Design the saddle that joins a router's beam to its vertical head; 120 a year. Zero is the beam blocks' face, on the centre line, level with the lower beam rail; y points forward, and x to the right as seen from the front.

- Beam blocks: x ±218, z 0 and 396; M10 threads, 62 across, 82 up.
- Head blocks: face at y 90; x ±116, z -8, 144 and 296; M10 threads, 82 across, 62 up. The head is 278 wide.
- Z screw: upright at y 62. Its upper bracket, 100 wide, reaches 44 behind that axis and takes M10 at x ±78, z 389 and 497, on y 90. The bracket's bearing cap, 92 across, reaches 46 behind the axis.
- Lower bearing plate: against a face at z -72; M8 at x ±70, y 38 and 70.
- X nut bracket: M10 at x 190 and 230, z 111 and 285, on y 0.
- Dowels, 8 mm: upper bracket at x -78, z 461 and x 78, z 425; lower plate at x ±70, y 54; X nut bracket at x 210, z 111 and 285. Those of the upper bracket and the lower plate are reamed through both pieces once these are aligned.
- Cable arm: 140 wide, on a face at z 486; M8 at x -235 and -125, y 20 and 64.
- Small parts: grease valve, M6 at x ±66, z 498, on y 0; limit switch, M6 at x -221, z -15 and 7, on y 90; hose clamp, M5 at x -250 and -170, z 468, on y 90. A 4 mm grease hose passes through to the Z nut at x -49, z 136.
- Bellows frames, on both sides: M12 at y 42, z 66, 158, 250 and 379; sinks, 14 across and 3 deep, at y 42, z -44, 42, 356 and 438.

Loads: a 160 kg head, 1,000 N sideways 669 mm below the middle head blocks, and 10.2 kN along the Z screw. Abrasive dust. The beam blocks must be released with the head in place.

Ten guide blocks need two flat, parallel faces with a deep channel between them, so I choose a grey iron sand casting, milled and then ground on its seats. The pattern parts at the front face, with 1 degree of draft; cores form the channel and the edges.

The plate is 540 x 600 mm and 90 thick over its seats. Seats stand 6 mm proud in front and 4 behind, so only they are ground. Pockets from the rear leave a 24 mm web.

The channel is 112 mm wide and its floor lies 50 mm behind the screw, which clears the upper bracket by 6 mm and its bearing cap by 4. A raised strip behind keeps that floor 11 mm thick.

Screws for the beam blocks go in from the front, in counterbores 46 deep. The nearest is at x 187, beside the head's 139, so they can be reached with the head on. Screws for the head blocks go in from behind and clamp 28 mm.

CAD program (build123d, mm):

```python
"""Saddle, in the machine's coordinates: the brief's zero lies at (0, -60, 1204), and y points backward here."""

import math
from functools import cache
from typing import NamedTuple
from build123d import *
from build123d.topology import SkipClean

CUT, ASIDE = Mode.SUBTRACT, Mode.PRIVATE  # features that are set aside are added or cut together
PX = (1, 0, 0)
NX = (-1, 0, 0)
NY = (0, -1, 0)
PZ = (0, 0, 1)
NZ = (0, 0, -1)
SIDES = (-1, 1)
PITCH = {4: 0.7, 5: 0.8, 6: 1, 8: 1.25, 10: 1.5, 12: 1.75, 20: 2.5, 24: 3}
TAP_DRILL = {4: 3.3, 5: 4.2, 6: 5, 8: 6.8, 10: 8.5, 12: 10.2, 20: 17.5, 24: 21}
CLEARANCE = {4: 4.5, 5: 5.5, 6: 6.6, 8: 9, 10: 11, 12: 13.5, 20: 22}
COUNTERBORE = {6: 11, 8: 15, 10: 18, 12: 20}
STOCK = 2  # machining stock on castings
DRAFT = 1
POINT = 1  # a tapped hole ends in a cone
BLOCK_L = 124
BLOCK_STEEL_L = 79
FLANGED_W = 100
FLANGED_H = 48
FLANGED_HOLES = (82, 62)
NARROW_H = 55
Y_RAIL_SEAT = 439
X_RAILS_Z = (1204, 1600)
X_RAIL_SEAT = -12
X_SCREW_Y, X_SCREW_Z = 45, sum(X_RAILS_Z) / 2
TABLE_SEAT = Y_RAIL_SEAT + NARROW_H
SADDLE_HALF, SADDLE_Z, SADDLE_BACK = 270, (1135, 1735), X_RAIL_SEAT - FLANGED_H
SADDLE_SEAT, SADDLE_FACE = -150, -144
X_BLOCK_X, Z_RAIL_X, Z_BLOCKS_Z = 218, 116, (1196, 1348, 1500)
SADDLE_PAD, SADDLE_STRIP = (46, 40), 18
SADDLE_SIDE_Y, SADDLE_SIDE_TAPS_Z, SADDLE_SIDE_SINKS_Z = -102, (1270, 1362, 1454, 1583), (1160, 1246, 1560, 1642)
Z_SCREW_Y, Z_CHANNEL_HALF, Z_CHANNEL_FLOOR, Z_CHANNEL_BACK = -122, 56, -72, (70, -61)  # back: half width, face
Z_HOSE_X, Z_HOSE_Z = -49, 1340  # where the Z nut's grease hose comes through the channel's floor
SADDLE_WEB, ARM_X, ARM_W, ARM_Z = -120, -180, 140, 1690
HEAD_HALF = 128
HEAD_BACK = SADDLE_SEAT - FLANGED_H
HEAD_FLANGE_HALF = 139


class Drive(NamedTuple):
    """One feed drive. Its frame has z along the screw, from the motor's flange, and y toward the slide that it moves."""
    frame: Plane
    screw: float
    lead: float
    journal: float
    land: float  # shoulder that the seals run on
    bearing: float
    seal: float
    cap: float
    cap_pcd: float
    locknut: float
    buffer: tuple  # diameter, and how far it stands out of the cap
    motor: float  # length without the encoder
    pocket: float  # end of the coupling pocket
    bracket: float  # length of the motor bracket
    tail: float  # inner face of the tail block
    nut: tuple  # DIN 69051: body, flange, bolt circle, across flats, flange thickness, length, screw size
    nut_at: float  # face that the nut's flange lies on
    reach: float  # from the screw to the slide


X_MOTOR_X, Y_SCREW_Z = -1440, 391
Y_MOTOR_Y, Z_MOTOR_Z = 550, 1753
X = Drive(Plane((X_MOTOR_X, X_SCREW_Y, X_SCREW_Z), PZ, PX), 40, 40, 30, 38, 62, 52, 105, 84, 48, (66, 14), 152, 145, 226,
          1788 - X_MOTOR_X, (70, 100, 85, 75, 14, 102, 8), 250 - X_MOTOR_X, X_SCREW_Y - SADDLE_BACK)
Y = Drive(Plane((0, Y_MOTOR_Y, Y_SCREW_Z), PX, NY), 50, 20, 35, 45, 72, 62, 114, 94, 56, (76, 16), 205, 145, 226,
          Y_MOTOR_Y + 1298, (75, 110, 93, 85, 18, 160, 10), Y_MOTOR_Y + 780, TABLE_SEAT - Y_SCREW_Z)
Z = Drive(Plane((0, Z_SCREW_Y, Z_MOTOR_Z), PX, NZ), 32, 10, 25, 32, 62, 52, 92, 77, 43, (50, 18), 168, 126, 180,
          Z_MOTOR_Z - 1162, (50, 80, 65, 62, 14, 110, 8), 334, Z_SCREW_Y - HEAD_BACK)
Z_BRACKET_EAR = (94, 22, 34)
Z_BRACKET_BOLTS, Z_BRACKET_DOWELS = [(s * 78, z) for s in SIDES for z in (52, 160)], [(-78, 88), (78, 124)]
Z_TAIL_PLATE = (166, 76, 14)
Z_TAIL_SEAT = 1132
Z_TAIL_BOLTS, Z_TAIL_DOWELS = ([(s * 70, y) for s in SIDES for y in places] for places in ((-24, 8), (-8,)))


class NutBracket(NamedTuple):
    body: tuple  # half width at the base and at the far end, depth past the screw, corner radius
    length: tuple  # at the base and at the far end
    base: tuple  # half width, length, thickness
    bolts: tuple  # size, half spacing, places along the screw


NUT_BRACKETS = {X: NutBracket((74, 56, 49, 40), (80, 74), (100, 80, 22), (10, 87, (-20, -60))),
                Y: NutBracket((83, 80, 51, 30), (86, 52), (83, 148, 24), (12, 65, (-28, -136))),  # the front screws are sunk through the body
                Z: NutBracket((43, 42, 40, 20), (70, 66), (63, 70, 20), (8, 53, (-17, -53)))}
SWITCH_OUT = 22
SWITCH_GAP = 4
ANGLE_W = 40
ANGLE_FOOT = 56
ANGLE_HOLES = [(s * 11, -44) for s in SIDES]
DOG = (28, 40, 12)
Z_SWITCH_Z = 1200
SPINDLE_LINES = {"spindle power": 13.5, "oil feed": 10, "oil return": 10, "release air": 8, "purge air": 6, "spindle signals": 8}
LANE_GAP = 2


class ClampBar(NamedTuple):
    lines: dict
    size: tuple
    axis: float  # height of the lines
    holes: float
    gap: float = LANE_GAP


HANG_CLAMP = ClampBar(SPINDLE_LINES, (22, 94, 24), 12, 80)
HEAD_CLAMP = (-318, 1655)
SADDLE_CLAMP = (-210, 1672)
ARM_BOLTS = [(s * 55, y) for s in SIDES for y in (-124, -80)]
VALVE_SIZE = (150, 26, 36)
VALVE_Z = 1702
VALVE_HOLES = 132


def plane(axis, at):
    """The sketch plane across an axis. Its coordinates are the other two, in order."""
    return {"X": Plane.YZ.offset(at), "Y": Plane.XZ.offset(-at), "Z": Plane.XY.offset(at)}[axis]


def point(axis, at, u, v):
    return {"X": (at, u, v), "Y": (u, at, v), "Z": (u, v, at)}[axis]


def push(sketch, axis, start, end, mode, draft):
    return extrude(sketch, abs(end - start), dir=point(axis, math.copysign(1, end - start), 0, 0), taper=draft, mode=mode).solids()


def facing(axis, start, end, sketch):
    """A sketch's faces on their plane, looking the way that they are extruded."""
    way = Vector(point(axis, end - start, 0, 0))
    return [f if f.normal_at().dot(way) > 0 else -f for f in (plane(axis, start) * sketch).faces()]


def prism(axis, outline, start, end, mode=Mode.ADD, r=0, draft=0):
    with BuildSketch() as section:
        Polygon(*outline, align=None)
        if r:
            fillet(section.vertices(), r)
    return push(facing(axis, start, end, section.sketch), axis, start, end, mode, draft)


def pads(axis, rectangles, start, end, mode=Mode.ADD, r=0, draft=0):
    with BuildSketch() as section:
        for u0, u1, v0, v1 in rectangles:
            with Locations(((u0 + u1) / 2, (v0 + v1) / 2)):
                RectangleRounded(abs(u1 - u0), abs(v1 - v0), r) if r else Rectangle(abs(u1 - u0), abs(v1 - v0))
    return push(facing(axis, start, end, section.sketch), axis, start, end, mode, draft)


def turned(profile, mode=Mode.ADD):
    """Revolves (diameter, z) corners about Z."""
    with BuildSketch(Plane.XZ) as section:
        Polygon(*[(d / 2, z) for d, z in profile], align=None)
    revolve(section.sketch, Axis.Z, mode=mode)


def around(centres, width, height):
    return [(u - width / 2, u + width / 2, v - height / 2, v + height / 2) for u, v in centres]


def grid(spacing, centres=((0, 0),)):
    return [(u + s * spacing[0] / 2, v + t * spacing[1] / 2) for u, v in centres for s in SIDES for t in SIDES]


def both(rectangles):
    """Rectangles and their mirror images about u = 0."""
    return [(*sorted((s * u0, s * u1)), v0, v1) for u0, u1, v0, v1 in rectangles for s in SIDES]


def symmetric(half):
    return [*half, *[(-u, v) for u, v in reversed(half)]]


class Seat(NamedTuple):
    """A machined flat: it looks along "up" and lies at "at". The stock over it is cut away within the rectangle."""
    name: str
    up: str
    at: float
    rectangles: list
    stock: float = STOCK + 1


def machined(*seats):
    add([stock for s in seats for stock in pads(s.up[1], s.rectangles, s.at, s.at + float(s.up[0] + "1") * s.stock, ASIDE)], mode=CUT)


class Holes(NamedTuple):
    """A pattern of holes that are drilled "along" from the level "at". kind: tap, clear (both by screw size), ream or drill."""
    name: str
    kind: str
    size: float
    along: str
    at: float
    centres: list
    depth: float
    sink: float = 0  # depth of the counterbore
    lead: float = 0  # stock or slope before the level
    lean: float = 0  # of the drill, about Y

    @property
    def way(self):
        return Vector(point(self.along[1], float(self.along[0] + "1"), 0, 0)).rotate(Axis.Y, self.lean)

    @property
    def mouths(self):
        return [Vector(point(self.along[1], self.at, u, v)) for u, v in self.centres]

    @property
    def drill(self):
        return {"tap": TAP_DRILL, "clear": CLEARANCE}.get(self.kind, {}).get(self.size, self.size)

    @property
    def drill_depth(self):
        return self.depth + (math.ceil(3 * PITCH[self.size]) if self.kind == "tap" else 0)

    def seats(self, sink=None):
        """Where the heads of the screws bear."""
        return [Plane(p + self.way * (self.sink if sink is None else sink), z_dir=-self.way).location for p in self.mouths]


def drilled(*patterns):
    tools = []
    for holes in patterns:
        steps = [(COUNTERBORE[holes.size], holes.sink)] if holes.sink else []
        steps += [(holes.size if holes.kind == "tap" else holes.drill, holes.depth)]
        profile, top = [(0, holes.lead)], holes.lead
        for d, depth in steps:
            profile, top = [*profile, (d, top), (d, -depth)], -depth
        with BuildPart(mode=ASIDE) as tool:
            turned([*profile, (0, top - POINT * (holes.kind == "tap"))])
        tools += [place * tool.part.solid() for place in holes.seats(0)]
    with SkipClean():
        add(tools, mode=CUT)


def spots(frames, centres, axis):
    """Places (x, y, z) of some frames, as coordinates across an axis."""
    places = [tuple((frame * Pos(*centre)).position) for frame in frames for centre in centres]
    return [tuple(round(c, 3) for k, c in enumerate(p) if k != "XYZ".index(axis)) for p in places]


def on(drive, axis, centres):
    """Places (x, z) of a drive's frame, as coordinates across an axis of the machine."""
    return spots([drive.frame.location], [(x, 0, z) for x, z in centres], axis)


def nut_bracket_bolts(drive, start=0):
    _, half, places = NUT_BRACKETS[drive].bolts
    return [(s * half, start + z) for s in SIDES for z in places]


def nut_bracket_dowels(drive, start=0):
    _, half, places = NUT_BRACKETS[drive].bolts
    return [(s * half, start + sum(places) / 2) for s in SIDES]


def angle_bolts(frames, axis):
    return spots([frame.location for frame in frames], [(x, 0, z) for x, z in ANGLE_HOLES], axis)


def pair(spacing):
    return [(0, s * spacing / 2) for s in SIDES]


Z_SWITCHES = [Plane((-HEAD_FLANGE_HALF - DOG[2] - SWITCH_GAP - SWITCH_OUT, SADDLE_SEAT, Z_SWITCH_Z), PZ, PX)]
AT_HANG_CLAMPS = [Plane((-HEAD_HALF, *HEAD_CLAMP), NZ, NX).location, Plane((SADDLE_CLAMP[0], SADDLE_SEAT, SADDLE_CLAMP[1]), PZ, NY).location]
X_BLOCKS = [(s * X_BLOCK_X, z) for z in X_RAILS_Z for s in SIDES]
Z_BLOCKS = [(s * Z_RAIL_X, z) for s in SIDES for z in Z_BLOCKS_Z]
SADDLE_REAR = SADDLE_BACK - 4
X_NUT_X = X_MOTOR_X + X.nut_at
X_BLOCK_PADS = around(X_BLOCKS, BLOCK_STEEL_L + 3, FLANGED_W + 4)
X_NUT_PAD = (X_NUT_X - NUT_BRACKETS[X].base[1], X_NUT_X + 2, X_SCREW_Z - NUT_BRACKETS[X].base[0] - 2, X_SCREW_Z + NUT_BRACKETS[X].base[0] + 2)
VALVE_PAD = around([(0, VALVE_Z)], VALVE_SIZE[0], VALVE_SIZE[2])[0]
Z_BLOCK_PADS = both([(Z_RAIL_X - FLANGED_W / 2 - 2, Z_RAIL_X + FLANGED_W / 2 + 2, SADDLE_Z[0], Z_BLOCKS_Z[-1] + BLOCK_L / 2)])
Z_BRACKET_PADS = both([(Z_CHANNEL_HALF + 4, Z_BRACKET_EAR[0] + 2, Z_MOTOR_Z - Z.bracket, Z_MOTOR_Z - Z_BRACKET_EAR[2])])
CORNER_PADS = both([(SADDLE_HALF - SADDLE_PAD[0], SADDLE_HALF, z, z + SADDLE_PAD[1]) for z in (SADDLE_Z[0], ARM_Z)])
Z_SWITCH_PADS = [(f.origin.X - ANGLE_FOOT, f.origin.X - 10, f.origin.Z - ANGLE_W / 2, f.origin.Z + ANGLE_W / 2) for f in Z_SWITCHES]
Z_TAIL_PADS = both([(Z_CHANNEL_HALF + 2, Z_TAIL_PLATE[0] / 2 + 2, SADDLE_FACE, SADDLE_REAR)])
HANG_CLAMP_PAD = around([SADDLE_CLAMP], *HANG_CLAMP.size[1::-1])
SADDLE_POCKETS = [(-246, -98, 1270, 1452), (-246, -98, 1466, 1534), (98, 142, 1270, 1534), (176, 246, 1264, 1296), (176, 246, 1334, 1470), (176, 246, 1508, 1540),
                  (104, 246, 1674, 1718), *both([(98, 142, 1152, 1256), (200, 236, 1152, 1250), (98, 168, 1556, 1660), (200, 236, 1554, 1660)])]
SADDLE_CROSS_POCKETS = both([(120, 220, 1180, 1212)])
ARM_NOTCH = (ARM_X - ARM_W / 2 - 3, ARM_X + ARM_W / 2 + 3, ARM_Z, SADDLE_Z[1])
SADDLE_SEATS = [
    Seat("X block and nut bracket seats", "+Y", SADDLE_BACK, [*both([(X_NUT_PAD[0] - 6, SADDLE_HALF, SADDLE_Z[0], SADDLE_Z[1])]), (*VALVE_PAD[:2], VALVE_PAD[2] - 4, SADDLE_Z[1])]),
    Seat("Z block, motor bracket and switch seats", "-Y", SADDLE_SEAT, both([(Z_CHANNEL_HALF, SADDLE_HALF + 4, *SADDLE_Z)])),
    Seat("tail plate seats", "-Z", Z_TAIL_SEAT, [(-Z_TAIL_PLATE[0] / 2 - 6, Z_TAIL_PLATE[0] / 2 + 6, SADDLE_SEAT, Z_TAIL_PADS[0][3] + 2)])]
SADDLE_HOLES = [
    Holes("X block screws", "clear", 10, "+Y", SADDLE_FACE, grid(FLANGED_HOLES[::-1], X_BLOCKS), SADDLE_BACK - SADDLE_FACE + 1, 46, 7),
    Holes("Z block screws", "clear", 10, "-Y", SADDLE_REAR, grid(FLANGED_HOLES, Z_BLOCKS), SADDLE_REAR - SADDLE_SEAT + 3, SADDLE_REAR - SADDLE_WEB + 2, 4),
    Holes("nut bracket screws", "tap", 10, "-Y", SADDLE_BACK, on(X, "Y", nut_bracket_bolts(X, X.nut_at)), 24),
    Holes("nut bracket dowels", "ream", 8, "-Y", SADDLE_BACK, on(X, "Y", nut_bracket_dowels(X, X.nut_at)), 16),
    Holes("grease valve", "tap", 6, "-Y", SADDLE_BACK, [(s * VALVE_HOLES / 2, VALVE_Z) for s in SIDES], 16),
    Holes("motor bracket screws", "tap", 10, "+Y", SADDLE_SEAT, on(Z, "Y", Z_BRACKET_BOLTS), 24),
    Holes("motor bracket dowels", "ream", 8, "+Y", SADDLE_SEAT, on(Z, "Y", Z_BRACKET_DOWELS), 16),
    Holes("limit switches", "tap", 6, "+Y", SADDLE_SEAT, angle_bolts(Z_SWITCHES, "Y"), 16),
    Holes("hanging lines' clamp", "tap", 5, "+Y", SADDLE_SEAT, spots(AT_HANG_CLAMPS[1:], pair(HANG_CLAMP.holes), "Y"), 14),
    Holes("Z nut's grease hose", "drill", 8, "-Y", Z_CHANNEL_BACK[1], [(Z_HOSE_X, Z_HOSE_Z)], 20),
    Holes("tail plate screws", "tap", 8, "+Z", Z_TAIL_SEAT, [(x, Z_SCREW_Y - y) for x, y in Z_TAIL_BOLTS], 14),
    Holes("tail plate dowels", "ream", 8, "+Z", Z_TAIL_SEAT, [(x, Z_SCREW_Y - y) for x, y in Z_TAIL_DOWELS], 16),
    Holes("cable arm", "tap", 8, "-Z", ARM_Z, [(ARM_X + x, y) for x, y in ARM_BOLTS], 17),
    *[Holes("bellows frame", kind, size, way, s * (SADDLE_HALF - 3), [(SADDLE_SIDE_Y, z) for z in places], depth) for s, way in zip(SIDES, ("+X", "-X"))
      for kind, size, places, depth in (("drill", 14, SADDLE_SIDE_SINKS_Z, 3), ("tap", 12, SADDLE_SIDE_TAPS_Z, 10))]]


@cache
def cast_saddle():
    """Front and back are drafted. Cores form its channel and its edges, which stay square."""
    flare = round((Z_CHANNEL_FLOOR - SADDLE_SEAT + 20) * math.tan(math.radians(DRAFT)), 1)
    with BuildPart() as saddle:
        pads("Y", [(-SADDLE_HALF, SADDLE_HALF, *SADDLE_Z)], SADDLE_FACE, SADDLE_REAR)
        add([*pads("Y", [*X_BLOCK_PADS, X_NUT_PAD, VALVE_PAD], SADDLE_REAR, SADDLE_BACK + STOCK, ASIDE, draft=DRAFT),
             *pads("Y", [(-Z_CHANNEL_BACK[0], Z_CHANNEL_BACK[0], *SADDLE_Z)], SADDLE_REAR, Z_CHANNEL_BACK[1], ASIDE, draft=DRAFT),
             *pads("Y", [*Z_BLOCK_PADS, *Z_BRACKET_PADS, *CORNER_PADS, *Z_SWITCH_PADS, *HANG_CLAMP_PAD], SADDLE_FACE, SADDLE_SEAT - STOCK, ASIDE, draft=DRAFT),
             *pads("Z", Z_TAIL_PADS, SADDLE_Z[0], Z_TAIL_SEAT - STOCK, ASIDE)])
        add([*prism("Z", symmetric([(Z_CHANNEL_HALF + flare, SADDLE_SEAT - 20), (Z_CHANNEL_HALF, Z_CHANNEL_FLOOR)]), *SADDLE_Z, ASIDE, r=10),
             *[pocket for group in (SADDLE_POCKETS, SADDLE_CROSS_POCKETS) for pocket in pads("Y", group, SADDLE_BACK + STOCK, SADDLE_WEB, ASIDE, r=10, draft=DRAFT)],
             *pads("Y", [ARM_NOTCH], SADDLE_SEAT - STOCK, SADDLE_REAR, ASIDE),
             *[recess for s in SIDES for recess in
               pads("X", [(SADDLE_FACE + SADDLE_STRIP - 6, SADDLE_REAR - SADDLE_STRIP + 4, SADDLE_Z[0] + 14, SADDLE_Z[1] - 14)], s * SADDLE_HALF, s * (SADDLE_HALF - 3), ASIDE, r=6)]],
            mode=CUT)
    return saddle.part


with BuildPart() as saddle:
    add(cast_saddle())
    machined(*SADDLE_SEATS)
    drilled(*SADDLE_HOLES)

result = saddle.part
```
